- Carries a wire cutter's upper blade 7 mm down and back, up to 60,000 times a shift, oiled.
- Datum, blades open: wire centre in the shear plane; x rearward, y up, z toward the inlet, mm.
- Way: x ±12, z 0 to 6, capped at y 106. The lower slide runs against z 0. The z 6 side is open to the drive from x −6 rearward, y 35 to 93, with 2 mm chamfers at the mouth's upper and lower edges.
- Drive roller: 32 diameter, x −5.3 to 2.3, centre y 67.1, z 23.7 to 27.
- Blade: 16 × 2, on the z 0 side, heel at y 34; M3 screws from the inlet at x ±4, y 26.
- Wire frame on the inlet side: M3 at x ±4, y 18.
- A 2 mm pin at (0, 47) projects toward −z.
- The lower slide's fork occupies x 3.2 to 12 above y 36.9, and has a 1 mm fillet below that, where it stands on z 0. After 0.5 of overrun it must land on this slide.
- Loads: 1,275 N cutting, 2,630 N stalled, 3,190 N on overrun.
- 500 a year.

It slides on every side, so I mill it from 31CrMoV9, nitride it and grind the running faces. It is 23.96 mm wide and 5.98 mm thick, which leaves a few hundredths of play.

The roller works in a fork with a 32.04 mm gap and jaws 8 mm thick. Its inside is a U with 14 mm corners, because a stall on overrun pushes 3,190 N on a jaw about 20 mm from the slide. I estimate 500 MPa there, still to be tested.

The blade lies in a bed 2.01 mm deep, just below the running face. The bed ends at y 34, so the heel takes the thrust and the screws only clamp. A groove at the heel lets the grinding wheel run out; the bed's lower end is open.

Above y 36.4 the rear side is cut away for the other fork. That edge is the overrun stop: 3,190 N on 6.6 × 4.8 mm is about 100 MPa. Its inner corner is relieved by a 3 mm hole.

The part in CadQuery (millimetres):

```python
"""Upper slide. Its origin is the wire's centre in the shear plane, with the blades open: x rearward, y up, z toward the inlet."""

import math
import cadquery as cq

WIRE_Y, WIRE_Z = -35, 113  # the wire's line
CUTTER_Z = 177
CUTTER_WIRE = WIRE_Z - CUTTER_Z
SHEAR = -23
WAY_RIGHT = -17
BOX_ROOM_FRONT = 41
WAY_W = 24
WAY_PLAY = 0.04
THROW = 4
CRANK_OPEN = 50
FORK_ROLLER_D = 32
FORK_GAP, JAW_T, JAW_SPLIT = FORK_ROLLER_D + WAY_PLAY, 8, 31.8
FORK_R, FORK_WEB = 14, 1  # the inside of a fork is a U, which bears the drive's stall
FORK_OPEN = THROW * math.sin(math.radians(CRANK_OPEN))
BLADE_W = 16
BLADE_T = 2
BLADE_L = 28
BLADE_OPEN = 6
BLADE_HOLES, BLADE_PITCH, BLADE_SUNK = 20, 8, 0.01  # the upper blade's screws from its V; the blade lies a little under its slide's face
BED_DEPTH, BED_TOE, BED_RUN_OUT = BLADE_T + BLADE_SUNK, 5, (3, 0.3)  # the grinding wheel runs out in a groove at the heel; the toe lies beyond the slide's end, where the bed is open
CLAMP_PIN = (2, 12)
CLAMP_PIN_Y = 47
CLAMP_PIN_SEAT = 6
UPPER_SLIDE = (13, 105)
SLIDE_W = WAY_W - WAY_PLAY
UPPER_T = WAY_RIGHT - SHEAR - WAY_PLAY / 2
HEEL = BLADE_OPEN + BLADE_L
LOWER_FORK_Y = -CUTTER_WIRE - FORK_OPEN
UPPER_FORK = ((-WIRE_Y - BOX_ROOM_FRONT + 0.5, -WIRE_Y - JAW_SPLIT - 0.3), -CUTTER_WIRE + FORK_OPEN, (UPPER_T, 9 - SHEAR), 3)  # on the slide: x, the middle's y, z, and the radius at its feet
OVERRUN = 0.5
STOP_LEDGE = LOWER_FORK_Y - FORK_GAP / 2 - JAW_T - OVERRUN
LEDGE_RELIEF, LEDGE_RELIEF_AT = (3, 1.2), (UPPER_FORK[0][1] + 1, HEEL + 2.7)  # wide and deep: it clears the corner and the foot of the lower slide's fork
FRAME_HOLE = 18
CLEAR = {3: 3.4, 4: 4.5, 5: 5.5, 6: 6.6}
EDGE = 0.5


def span(size, middle=0):
    return middle - size / 2, middle + size / 2


def bore(points, d):
    """Holes along z through the slide."""
    return cq.Workplane("XY").pushPoints(points).circle(d / 2).extrude(UPPER_T)


def pointed(point, d, depth):
    """A blind hole along z that ends in the point of a 140 degree drill; depth counts to the middle of the point."""
    point_l = d / 2 * math.tan(math.radians(20))
    return (
        cq.Workplane("XZ", origin=point)
        .polyline([(0, 0), (d / 2, 0), (d / 2, depth - point_l / 2), (0, depth + point_l / 2)])
        .close()
        .revolve(360, (0, 0), (0, 1))
    )


def fork(x, middle, z, foot):
    """A U that stands on z[0]; its jaws sweep into the web with nearly the roller's radius."""
    inner = FORK_GAP / 2
    outer = inner + JAW_T
    toe = outer + foot + 0.2
    web = z[0] + FORK_WEB
    return (
        cq.Workplane("YZ", origin=(x[0], middle, 0))
        .moveTo(-toe, z[0] - 1)
        .lineTo(-toe, z[0])
        .lineTo(-outer - foot, z[0])
        .tangentArcPoint((-outer, z[0] + foot), relative=False)
        .lineTo(-outer, z[1])
        .lineTo(-inner, z[1])
        .lineTo(-inner, web + FORK_R)
        .tangentArcPoint((-inner + FORK_R, web), relative=False)
        .lineTo(inner - FORK_R, web)
        .tangentArcPoint((inner, web + FORK_R), relative=False)
        .lineTo(inner, z[1])
        .lineTo(outer, z[1])
        .lineTo(outer, z[0] + foot)
        .tangentArcPoint((outer + foot, z[0]), relative=False)
        .lineTo(toe, z[0])
        .lineTo(toe, z[0] - 1)
        .close()
        .extrude(x[1] - x[0])
    )


def blade_bed():
    """The bed of the upper blade."""
    length, middle = HEEL + BED_TOE - BED_RUN_OUT[0], (HEEL - BED_TOE) / 2
    bed = cq.Workplane("XY").center(0, middle).rect(BLADE_W, length).extrude(BED_DEPTH)
    run_out = (
        cq.Workplane("XY")
        .pushPoints([(0, y) for y in span(length, middle)])
        .slot2D(BLADE_W + BED_RUN_OUT[0], BED_RUN_OUT[0])
        .extrude(BED_DEPTH + BED_RUN_OUT[1])
    )
    return bed.union(run_out)


# the lower slide's fork passes beside the narrow part, and stops on the ledge if the drive overruns its zero
slide = (
    cq.Workplane("XY")
    .polyline([
        (-SLIDE_W / 2, UPPER_SLIDE[0]),
        (SLIDE_W / 2, UPPER_SLIDE[0]),
        (SLIDE_W / 2, STOP_LEDGE),
        (UPPER_FORK[0][1], STOP_LEDGE),
        (UPPER_FORK[0][1], UPPER_SLIDE[1]),
        (-SLIDE_W / 2, UPPER_SLIDE[1]),
    ])
    .close()
    .extrude(UPPER_T)
)
ledge_relief = (
    cq.Workplane("XY")
    .center(LEDGE_RELIEF_AT[0] + WAY_W / 2, LEDGE_RELIEF_AT[1])
    .slot2D(WAY_W + LEDGE_RELIEF[0], LEDGE_RELIEF[0])
    .extrude(LEDGE_RELIEF[1])
)

result = (
    slide
    .cut(bore([LEDGE_RELIEF_AT], LEDGE_RELIEF[0]))
    .cut(ledge_relief)
    .union(fork(*UPPER_FORK))
    .cut(blade_bed())
    .cut(bore([(x, BLADE_OPEN + BLADE_HOLES) for x in span(BLADE_PITCH)], CLEAR[3]))
    .cut(bore([(x, FRAME_HOLE) for x in span(BLADE_PITCH)], 3))
    .cut(pointed((0, CLAMP_PIN_Y, 0), CLAMP_PIN[0], CLAMP_PIN_SEAT + EDGE))
)
```
